The bezel carries a disk tray's lever and latch. Datum: tray centre x = 0, underside z = 0, shield's rear face y = 0.

- Lever: 2.95 pin at x = 47.2, y = -14.8; ears at z = 1 to 3.7 and 24.5 to 27.2; opens 60 degrees to a stop; shuts near y = -20. Pin load 330 N, either way.
- Its torsion spring, 5.4 across, surrounds the pin.
- Its tooth enters at x = -25, z = 12.8.
- Button: 10 square at x = -40, z = 12.5, with an 11.6 × 10.6 body behind y = -21.5.
- Catch on a 2 × 20 dowel at x = -25.7, y = -9.
- Light pipes 1.5 × 2 at x = -48.75, z = 5.1 and 9.5.
- Air: 0.7 l/s between lever and shield.
- Shield: 0.38 sheet behind, above, below and beside, flanges 102.4 apart inside. Screws of 2.5 at x = -29.5 and 33, z = 7, and at both sides, y = -5.4, z = 14.1.
- Pan: behind the shield, its sheet at y = 1.4 to 2; its rails run forward outside the flanges. Shield and pan have 2.4 holes for pegs at x = -38.5 and 39, z = 5.2.
- V-0; 200,000 a year.

So many seats in one piece call for injection moulding, in PC-ABS V-0. The mould opens front to rear with 0.6 degrees of draft. Slides above and below form the ear rooms and pin holes; one at each side forms the flange recess and screw hole.

Two lugs, at least 3.9 thick, carry the lever's pin. Half of 330 N on 2.95 × 3.9 is 14 MPa. The slanted wall of each ear room is the 60 degree stop. Between the lugs, two ribs cradle the torsion spring.

Rooms for button and catch open to the rear, so both go in from behind. The button's room narrows to a front opening, which leaves a stop for its shoulder. Two ducts, with a thin divider between them, take the air straight through.

Barbs 0.35 high on the sides hold the shield's flanges before the screws go in. Two pegs locate the shield and the pan behind it. Thick places are cored out to keep the walls even.

CAD program (FreeCAD, mm):

```python
"""Bezel.

The deck and the land are the shield's top and bottom sheets; the wings are the front ends of the pan's rails, outside the flanges.
The top spring, a leaf in 11 sections, hooks round the deck, and a side spring hooks round each wing.
"""

import FreeCAD as App
import Part
from FreeCAD import Vector
from math import atan2, cos, radians, sin, tan

PAN_T = 0.61
HALF = 53
WING_DIMPLE = 0.8
FIX_X, PEG_X = (-29.5, 33), (-38.5, 39)  # the screws and pegs that hold the bezel
FIX_Z = 7
FIX_D = 2.5
PEG_Z = 5.2
PEG_D = 2
WALL_T, WALL_R = 0.38, 0.4
TOP_LEAF_PITCH, TOP_LEAF_SECTIONS = 8.2, 11
SIDE_LEAF_HALF = 4.5
WALL_BEND = WALL_T + WALL_R
WALL_HALF, DECK_X = HALF - PAN_T - WING_DIMPLE, (-51.6, 52)
DECK_Z = 27.4  # top face of the shield
HOOK_Y = -0.9
DECK_FINGER = (38.8, 41.2)  # beside the top spring's end
TOP_LEAF_X = DECK_X[0] + TOP_LEAF_PITCH * TOP_LEAF_SECTIONS / 2
WING_Y = HOOK_Y - SIDE_LEAF_HALF
FLANGE_H, FLANGE_RELIEF = 15, 1  # side flanges, clamped between the wings and the bezel
BARB_Y, BARB_OFF, BARB, BARB_H = -7.9, 4.5, (1.6, 2.4), 0.35  # they snap over two barbs each
DRAFT = 0.6
SLOPE = tan(radians(DRAFT))
BACK, PARTING, FACE, FRONT = -WALL_T, -16.3, -19.8, -25.4  # y; the lever shuts on FACE
HEIGHT, BODY_HALF, BODY_TOP = 27.2, 51.8, 26.2  # heights
LEVER_FOOT = 1  # the lever clears the floor of the server's bay, with all the play of its hinge
MID = (LEVER_FOOT + HEIGHT) / 2
CHAMFER_Y, CHAMFER_ANGLE = -20.8, 50
CHEEK = [(-BODY_HALF - 0.15, -11.3), (-52.8, -11.5), (-53.3, PARTING), (-52.4, FRONT)]
RAMP_X = (-30.6, -23.1)  # the slope under the lever's tip
BEVEL, BEVEL_X = 1.2, (RAMP_X[1], 28.3)  # along the top edge behind the lever
NOTCH_SECTIONS, NOTCH = (5, 7), (6.4, 0.8)  # in the top edge, before two of the top spring's sections
LOW, HIGH, INNER, SKIN = 1.9, 24.7, -21.5, FRONT + 2  # inside of the bottom, top and front walls
BAY_Y, BULKHEAD = -10.5, 1.7  # floor of the lever spring's bay
CRADLE_W, CRADLE_OFF = 8, 2  # two ribs there hold the spring's coil on the pin's axis
RECESS_W, RECESS_DEEP, RECESS_Z = 13.6, 1.2, 5.5
BOSS_D, PILOT_D, PILOT_DEEP, PEG_LENGTH, PEG_RIB = 5.4, 2.0, 8, 2.6, 3.4
FLANK, FLANK_FRONT, WING_BOSS = WALL_HALF - WALL_T, -10.9, 4.8  # recesses for flanges and hooks, and the wing screws' bosses
PLAY, BLEND, RIB_W = 0.2, 0.4, 2
WEB, INSIDE_HALF = 1.2, 50.1
GUIDE_X, GUIDE_Z = (-46.2, -33.8), (6.8, 18.2)
LATCH_X, LATCH_Z = (GUIDE_X[1] + WEB, -22.4), (9.6, 16.1)
DUCT_X, DUCT_Y, DIVIDER_X = (LATCH_X[1] + WEB, 27), -14.6, 2
BAY_X, LUG_GAP = DUCT_X[1] + WEB, 12.6
SHELF_Z = LATCH_Z[0] - WEB
REAR_POCKETS = [
    (-INSIDE_HALF, GUIDE_X[0] - WEB, LOW, MID - WING_BOSS / 2, SKIN),  # light pipes
    (-INSIDE_HALF, GUIDE_X[0] - WEB, MID + WING_BOSS, HIGH, INNER),
    (-INSIDE_HALF, GUIDE_X[0] - WEB, MID + WING_BOSS / 2, 21.5, SKIN),
    (*GUIDE_X, *GUIDE_Z, INNER),  # button
    (-35, -26, *LATCH_Z, INNER),  # catch: arm, finger, hub, and the mouth for the lever's tooth
    (LATCH_X[0], -27.5, LATCH_Z[0], HIGH, INNER),
    (-30, LATCH_X[1], MID, HIGH, -18.3),
    (-28.8, LATCH_X[1], *LATCH_Z, FRONT),
    (*LATCH_X, LOW, 3.9, BAY_Y),  # round the left screw's boss
    (FIX_X[0] + BOSS_D / 2, LATCH_X[1], LOW + 0.3, SHELF_Z, -6.5),
    (DUCT_X[0], DIVIDER_X - WEB / 2, LOW, HIGH, DUCT_Y),  # air ducts
    (DIVIDER_X + WEB / 2, DUCT_X[1], LOW, HIGH, DUCT_Y),
]
BLENDED_POCKETS = [
    (*GUIDE_X, GUIDE_Z[1] + WEB, HIGH, INNER),  # over and under the button
    (GUIDE_X[0], PEG_X[0] - PEG_RIB / 2, LOW, GUIDE_Z[0] - WEB, SKIN),
    (PEG_X[0] + PEG_RIB / 2, GUIDE_X[1], LOW, GUIDE_Z[0] - WEB, SKIN),
    (BAY_X, 43.5, LOW, HIGH, BAY_Y + BULKHEAD),  # behind the hinge
    (45, INSIDE_HALF, LEVER_FOOT + 4.4, MID - WING_BOSS / 2, BAY_Y + BULKHEAD),
    (45, INSIDE_HALF, MID + WING_BOSS / 2, HEIGHT - 4.4, BAY_Y + BULKHEAD),
    (45, INSIDE_HALF, LOW, MID - WING_BOSS, -3.6),
    (45, INSIDE_HALF, MID + WING_BOSS, HIGH, -3.6),
]
FRONT_POCKETS = [(DUCT_X[0], 35, LOW, HIGH, DUCT_Y), (BAY_X, 41.3, LOW, HIGH, BAY_Y), (39, HALF + 2, MID - LUG_GAP / 2, MID + LUG_GAP / 2, BAY_Y)]
UNDER_POCKET = [(LATCH_X[0], -12), (LATCH_X[0], SKIN), (-29.8, SKIN), (LATCH_X[1], -17.8), (LATCH_X[1], -12)]
PIVOT = (47.2, -14.8)
LUG_BORE = 3.1
SWING = 60
EAR_T = 2.7
EAR_R = 4
EAR_PLAY = 0.2
BUTTON_AT = (-40, 12.5)
BUTTON_W = 10
CATCH_AT = (-25.7, -9)
CATCH_PIN_Z = 6
CATCH_PIN_BORE = 2.1
WIRE = 0.8
COIL_R = 2.3
PIPE_W = 1.5
PIPE_H = 2
PIPE_Z = (13.3, 17.7)
PIPE_DROP = 8.2
NOSE_X = -49.5


def slab(plane, offset, corners, amount):
    """A prism on a polygon, from a plane at an offset."""
    if plane == "XY":
        points, along = [Vector(x, y, offset) for x, y in corners], Vector(0, 0, amount)
    else:  # "YZ"
        points, along = [Vector(offset, y, z) for y, z in corners], Vector(amount, 0, 0)
    return Part.Face(Part.makePolygon(points + points[:1])).extrude(along)


def drafted_slab(z, corners, height):
    """An upright drafted prism on a convex, anticlockwise polygon; it narrows upwards."""
    foot = [Vector(x, y, z) for x, y in corners]
    top = []
    for a, b, c in zip(foot[-1:] + foot[:-1], foot, foot[1:] + foot[:1]):
        u, v = (b - a).normalize(), (c - b).normalize()
        top.append(b + (v - u) * (height * SLOPE / u.cross(v).z) + Vector(0, 0, height))
    return Part.makeLoft([Part.makePolygon(foot + foot[:1]), Part.makePolygon(top + top[:1])], True, True)


def cylinder(at, z, diameter, height):
    """An upright cylinder; a negative height goes down."""
    return Part.makeCylinder(diameter / 2, abs(height), Vector(*at, z), Vector(0, 0, height))


def rounded(width, height, radius, z):
    """A rectangle with round corners."""
    x, y = width / 2, height / 2
    a, b = x - radius, y - radius
    c = radius * cos(radians(45))
    edges = [
        Part.LineSegment(Vector(-a, -y, z), Vector(a, -y, z)),
        Part.Arc(Vector(a, -y, z), Vector(a + c, -b - c, z), Vector(x, -b, z)),
        Part.LineSegment(Vector(x, -b, z), Vector(x, b, z)),
        Part.Arc(Vector(x, b, z), Vector(a + c, b + c, z), Vector(a, y, z)),
        Part.LineSegment(Vector(a, y, z), Vector(-a, y, z)),
        Part.Arc(Vector(-a, y, z), Vector(-a - c, b + c, z), Vector(-x, b, z)),
        Part.LineSegment(Vector(-x, b, z), Vector(-x, -b, z)),
        Part.Arc(Vector(-x, -b, z), Vector(-a - c, -b - c, z), Vector(-a, -y, z)),
    ]
    return Part.Wire([edge.toShape() for edge in edges])


def drafted(width, height, radius, length, draft=DRAFT):
    """A drafted prism along z on a rectangle with round corners."""
    inset = length * tan(radians(draft))
    mouth = rounded(width, height, radius, 0)
    floor = rounded(width - 2 * inset, height - 2 * inset, radius - inset, length)
    return Part.makeLoft([mouth, floor], True, True)


def pocket(x0, x1, z0, z1, floor, mouth, draft=DRAFT, radius=0.8, blend=0):
    """A drafted prism along y that narrows from its mouth to its floor."""
    length = abs(floor - mouth)
    part = drafted(x1 - x0, z1 - z0, radius, length, draft)
    if blend:
        part = part.makeFillet(blend, [e for e in part.Edges if all(v.Z > length - 0.01 for v in e.Vertexes)])
    turn = App.Rotation(Vector(1, 0, 0), -90 if floor > mouth else 90)
    part.Placement = App.Placement(Vector((x0 + x1) / 2, mouth, (z0 + z1) / 2), turn)
    return part


def around(at, size):
    """x0, x1, z0, z1 of a rectangle."""
    return at[0] - size[0] / 2, at[0] + size[0] / 2, at[1] - size[1] / 2, at[1] + size[1] / 2


NOSES = [(NOSE_X + PIPE_W / 2, z - PIPE_DROP) for z in PIPE_Z]
NOSE_HOLE = (PIPE_W + 3 * PLAY, PIPE_H + 3 * PLAY)
TOP_SECTIONS = [TOP_LEAF_X + (k - (TOP_LEAF_SECTIONS - 1) / 2) * TOP_LEAF_PITCH for k in range(TOP_LEAF_SECTIONS)]
BARB_Z = (MID - BARB_OFF, MID + BARB_OFF)
FLANGE_Z = (MID - FLANGE_H / 2, MID + FLANGE_H / 2)
WAIST_Z = (FLANGE_Z[0] - FLANGE_RELIEF, FLANGE_Z[1] + FLANGE_RELIEF)  # the side springs' hooks pass here


def ear_room():
    """The room in which an ear of the lever swings; its slanted wall stops the ear's back at SWING."""
    x, y = PIVOT
    c, s = cos(radians(SWING)), sin(radians(SWING))
    stop = [(x + along * c - EAR_R * s, y + along * s + EAR_R * c) for along in (2.2, 8.8)]
    left = x - EAR_R - 0.5
    return [(left, FACE - 1), (HALF + 1, FACE - 1), (HALF + 1, stop[1][1]), stop[1], stop[0], (left, y + 1.8)]


def flank_core(side):
    """What a slide takes out of the bezel's side: the recess for flange and hooks, less its barbs, and the screw's pilot hole."""
    plan = [(FLANK - WALL_R, BACK), (FLANK, BACK - WALL_R), (FLANK, FLANK_FRONT), (HALF, FLANK_FRONT), (HALF, BACK)]
    front, back = BARB_Y - BARB[0] / 2, BARB_Y + BARB[0] / 2
    barb = [(FLANK, front), (FLANK + BARB_H, front), (FLANK + BARB_H, front + 0.4), (FLANK, back)]
    core = slab("XY", WAIST_Z[0], [(side * x, y) for x, y in plan], WAIST_Z[1] - WAIST_Z[0])
    for z in BARB_Z:
        core = core.cut(slab("XY", z - BARB[1] / 2, [(side * x, y) for x, y in barb], BARB[1]))
    core = core.fuse(Part.makeCylinder(PILOT_D / 2, PILOT_DEEP, Vector(side * FLANK, WING_Y, MID), Vector(-side, 0, 0)))
    if side < 0:  # cores out the bar between that hole and the front wall
        start = WING_Y - FIX_D - 0.5
        bar = drafted(start - SKIN, WING_BOSS - 2 * WEB, 0.8, HALF + 1 + GUIDE_X[0] - WEB)
        bar.Placement = App.Placement(Vector(-HALF - 1, (start + SKIN) / 2, MID), App.Rotation(Vector(1, 1, 1), 120))
        core = core.fuse(bar)
    return core


def bezel_cores():
    """What the mould takes out of the bezel from behind, from the front, from above and from below."""
    rear = [pocket(*p, BACK) for p in REAR_POCKETS] + [pocket(*p, BACK, blend=BLEND) for p in BLENDED_POCKETS]
    rear += [pocket(*around(at, NOSE_HOLE), FRONT, SKIN, 4, 0.5) for at in NOSES]  # funnels for the pipes
    rear += [pocket(*around((TOP_SECTIONS[k], HEIGHT + 0.2), (NOTCH[0], 2)), PARTING - NOTCH[1], PARTING, radius=0.3) for k in NOTCH_SECTIONS]
    front = [pocket(*p, FACE - 0.5) for p in FRONT_POCKETS]
    coil = cylinder(PIVOT, 0, 2 * (COIL_R + WIRE / 2 + PLAY), HEIGHT)
    for z in (-CRADLE_OFF, CRADLE_OFF):
        cradle = pocket(*around((PIVOT[0], MID + z), (CRADLE_W, WEB)), PIVOT[1], BAY_Y, radius=0.3).cut(coil)
        front[-1] = front[-1].cut(cradle)
    front += [pocket(*around(BUTTON_AT, (BUTTON_W + 2.5 * PLAY,) * 2), INNER, FRONT),
              pocket(BUTTON_AT[0] - RECESS_W / 2, BUTTON_AT[0] + RECESS_W / 2, RECESS_Z, HEIGHT + 1, FRONT + RECESS_DEEP, FRONT, 45, 2)]
    above = [slab("XY", HEIGHT - EAR_T - EAR_PLAY, ear_room(), 2 * EAR_T),
             cylinder(PIVOT, MID, LUG_BORE, HEIGHT),
             cylinder(CATCH_AT, CATCH_PIN_Z, CATCH_PIN_BORE, HEIGHT)]
    below = [slab("XY", LEVER_FOOT + EAR_T + EAR_PLAY, ear_room(), -2 * EAR_T),
             cylinder(PIVOT, MID, LUG_BORE, -HEIGHT),
             drafted_slab(-1, UNDER_POCKET, SHELF_Z + 1)]
    return rear, front, above, below


def nose(parting, front, foot):
    """The side view of bezel and lever in front of their parting line, from the top round to the bottom."""
    return [(parting, HEIGHT), (CHAMFER_Y, HEIGHT - (parting - CHAMFER_Y) * SLOPE),
            (front, HEIGHT - (CHAMFER_Y - front) * tan(radians(CHAMFER_ANGLE))), (front, foot + (parting - front) * SLOPE), (parting, foot)]


lean = (BACK - PARTING) * SLOPE
rear, front, above, below = bezel_cores()
outline = [(BODY_HALF + lean, PARTING), (BODY_HALF, BACK), (-BODY_HALF, BACK), *CHEEK, (RAMP_X[0], FRONT), (RAMP_X[1], FACE), (PIVOT[0], FACE)]
points = [Vector(x, y, 0) for x, y in outline]
# The arc leaves the lever's face at a tangent
dx, dy = BODY_HALF + lean - PIVOT[0], PARTING - FACE
radius, half_sweep = (dx ** 2 + dy ** 2) / (2 * dy), atan2(dy, dx)
middle = points[-1] + Vector(radius * sin(half_sweep), radius * (1 - cos(half_sweep)), 0)
arc = Part.Arc(points[-1], middle, points[0]).toShape()
bezel = Part.Face(Part.Wire(Part.makePolygon(points).Edges + [arc])).extrude(Vector(0, 0, HEIGHT))
# Behind its parting line it steps in for the deck and the land
body = [(PARTING, WALL_T), (BACK - WALL_R, WALL_T + lean), (BACK, WALL_BEND + lean), (BACK, BODY_TOP - lean), (PARTING, BODY_TOP)]
bezel = bezel.common(slab("YZ", -HALF - 1, body + nose(PARTING, FRONT, 0), 2 * (HALF + 1)))
bezel = bezel.cut(rear + front)
bezel = bezel.cut(slab("YZ", BEVEL_X[0], [(FACE, HEIGHT - BEVEL), (FACE + BEVEL, HEIGHT), (FACE, HEIGHT)], BEVEL_X[1] - BEVEL_X[0]))
# Ribs that bear the deck between the top spring's hooks and under its finger
for x in [*TOP_SECTIONS[1::2], sum(DECK_FINGER) / 2]:
    bezel = bezel.fuse(Part.makeBox(RIB_W, 2.5, DECK_Z - WALL_T - BODY_TOP + 1, Vector(x - RIB_W / 2, PARTING, BODY_TOP - 1)))
# Right screw boss and peg rib, and both pegs
floor = BAY_Y + BULKHEAD
boss_length = BACK - floor
bezel = bezel.fuse(
    Part.makeCone(BOSS_D / 2, BOSS_D / 2 - boss_length * SLOPE, boss_length, Vector(FIX_X[1], floor, FIX_Z), Vector(0, 1, 0))
)
bezel = bezel.fuse(pocket(PEG_X[1] - PEG_RIB / 2, PEG_X[1] + PEG_RIB / 2, LOW - 0.9, PEG_Z + PEG_RIB / 2, BACK, floor))
for x in PEG_X:
    peg = Part.makeCylinder(PEG_D / 2, PEG_LENGTH, Vector(x, BACK, PEG_Z), Vector(0, 1, 0))
    peg = peg.makeChamfer(0.3, [e for e in peg.Edges if e.BoundBox.YMin > BACK + PEG_LENGTH - 0.01])
    bezel = bezel.fuse(peg)
bezel = bezel.cut([Part.makeCylinder(PILOT_D / 2, PILOT_DEEP, Vector(x, BACK, FIX_Z), Vector(0, -1, 0)) for x in FIX_X])
bezel = bezel.cut([*above, *below, flank_core(-1), flank_core(1)])

result = bezel.removeSplitter()
Part.show(result)
```
